A towed roll cage stands on a rectangular base frame, and this is the frame's long side, 4,000 a year.

The frame measures 1,018 x 1,174 mm outside. It lies between the caster pads, whose tops are 103 mm above the floor, and the cage's floor sheet at 133. The short sides meet this piece at the corners. At each corner an upright leg of 22 mm tube, 1.4 m tall, stands 15 mm in from both outer faces and has to be held firmly against leaning. Cross members butt against the inner face at 160 and 480 mm either side of the middle.

Cage and goods weigh 256 kg, half of it on this side, spread along it. The casters are 1,048 mm apart. It's used indoors.

Square tube fills the 30 mm between pads and floor sheet and gives flat faces for the cross members. I take 30 x 30 x 1.5 mm in S235, which welds easily. Half of 256 kg spread over 1,048 mm bends it with 165 N m, or 112 MPa.

Both ends are sawn at 45°, 1,174 mm over the long side, so the corners close without caps.

The legs need a grip against leaning. Each passes right through the corner in a 22.25 mm hole and can be welded to the upper and the lower wall, 30 mm apart. Half of every hole lies in the neighbouring tube, so the holes are drilled after the corners are welded. That is done before the caster pads go on, since these reach under the corners and cover over a third of each hole's edge. The lower weld runs round the rest, about 43 mm.

The model, in CadQuery:

```python
"""Cage side tube. The origin is the tube's middle, 118 mm above the floor; z is up."""

import cadquery as cq

CAGE_L = 1174
CAGE_TUBE = 30
HOOP_D = 22
LEG_HOLE = HOOP_D + 0.25  # the legs are welded to both walls of the frame
SIDES = (1, -1)


def make_cage_side_tube():
    """Square tube along x; mitred, its long side is -y, and a side hoop's leg passes through each corner."""
    half = CAGE_TUBE / 2
    bore = (
        cq.Workplane("XY")
        .box(CAGE_L, CAGE_TUBE - 3, CAGE_TUBE - 3)
        .edges("|X")
        .fillet(1.5)
    )
    mitre = (
        cq.Workplane("XY")
        .polyline([
            (CAGE_L / 2 + 1, -half - 1),
            (CAGE_L / 2 - CAGE_TUBE - 1, half + 1),
            (-CAGE_L / 2 + CAGE_TUBE + 1, half + 1),
            (-CAGE_L / 2 - 1, -half - 1),
        ])
        .close()
        .extrude(CAGE_TUBE, both=True)
    )
    legs = (
        cq.Workplane("XY")
        .pushPoints([(side * (CAGE_L / 2 - half), 0) for side in SIDES])
        .circle(LEG_HOLE / 2)
        .extrude(CAGE_TUBE, both=True)
    )
    return (
        cq.Workplane("XY")
        .box(CAGE_L, CAGE_TUBE, CAGE_TUBE)
        .edges("|X")
        .fillet(3)
        .cut(bore)
        .intersect(mitre)
        .cut(legs)
    )


result = make_cage_side_tube()
```
